The last link of a moving wooden finger is a fork that turns on the link before it. This is the fork's outer side plate, used on both sides, so 400 are needed a year for 200 indoor automata.

The datum is the hinge: x toward the fingertip, y toward the back of the finger.

- Hinge: a 2 mm steel pin, fixed in the neighbouring link. This plate turns on it through 36°.
- A control link outside the fork drives one of the plates through a 2 mm brass stud at (-4.2, -5.0). The stud is fixed in the plate over 3 mm.
- A 3 mm cross plate centred at x = 17.5 seats at y = 7 and holds the finger's cover.
- Card ribs on the neighbouring link fan round the back of the hinge, from 6.5 to 12.5 mm out. The plate must clear them as it turns.
- The cover ends at x = 28, and the inside of its back is at y = 15.2. Its palm side is open, and the lower tip corner is rounded to 11 mm about (17, 6.5). The plate may show no more than 1 mm beyond that corner.
- The thread that lifts the finger pulls with up to 10 N, 12.75 mm above the hinge.

The stud needs 3 mm of grip, so the plate is laser-cut from 3 mm plywood. Both sides share one profile, stud hole included, so there is only one part to sort.

The pin hole is drilled to 2.1 mm to turn and the stud hole to 1.9 mm to grip. Round the pin an eye of 4.7 mm radius leaves 3.6 mm of wood. A short tail, 5.6 mm wide, reaches back to the stud and leaves 1.8 mm round it.

Ahead of the hinge the plate deepens to 15 mm, from y = -5 to 10, to carry the cross plate in a notch 3.15 mm wide. It rises only from x = 13.5, 1 mm outside the 12.5 mm circle that the card ribs reach, so it clears them at any angle. It ends at x = 26, 2 mm inside the cover. A square lower corner would stick out 3.6 mm past the cover's round tip, so it is cut off at 45°. At the tip, only the palm edge then shows, by up to 0.7 mm.

CAD program (CadQuery, mm):

```python
"""Tip leaf."""

import math
import cadquery as cq

PLY = 3  # sheets are picked within 0.1, and this is set to the batch: the notch follows it
FIT = 0.15  # play of the cross plate in its notch
SLOT = PLY + FIT
LINKS = (50, 28, 28)
BELLY = 5  # from the hinge to the plate's palm edge
PIN = 2
PIN_SEAT = PIN - 0.1
PIN_BEARING = PIN + 0.1
DISC_R = 10
FORK_R = 4.7
LUG_R = 2.8
SADDLE = 13.5  # where the plate rises to carry the cross plate
FORMER_X = ((17.5, LINKS[0] - 17.5), (LINKS[1] / 2,), (17.5,))
FORMER_SEAT = 7
TIP_END = 26
COUPLERS = (((6, 15), (6, -72)), ((4, -25), (6.5, -130)))


def polar(radius, angle):
    return radius * math.cos(math.radians(angle)), radius * math.sin(math.radians(angle))


def bar(radius, angle, width):
    """A strip with round ends about two points."""
    x, y = polar(radius, angle)
    return cq.Workplane("XY").center(x / 2, y / 2).slot2D(radius + width, width, angle).extrude(PLY)


def former_notches(link):
    return (
        cq.Workplane("XY")
        .pushPoints([(x, (FORMER_SEAT + DISC_R) / 2) for x in FORMER_X[link]])
        .rect(SLOT, DISC_R - FORMER_SEAT)
        .extrude(PLY)
    )


TIP_HEEL = FORMER_X[2][0] + SLOT / 2

tail = polar(*COUPLERS[1][1])
leaf = (
    cq.Workplane("XY")
    .polyline([
        (0, -BELLY),
        (TIP_HEEL, -BELLY),
        (TIP_END, TIP_END - TIP_HEEL - BELLY),
        (TIP_END, DISC_R),
        (SADDLE, DISC_R),
        (SADDLE, 0),
        (0, 0),
    ])
    .close()
    .extrude(PLY)
    .cut(former_notches(2))
    .union(cq.Workplane("XY").circle(FORK_R).extrude(PLY))
    .union(bar(*COUPLERS[1][1], 2 * LUG_R))
    .cut(cq.Workplane("XY").circle(PIN_BEARING / 2).extrude(PLY))
    .cut(cq.Workplane("XY").center(*tail).circle(PIN_SEAT / 2).extrude(PLY))
)

result = leaf
```
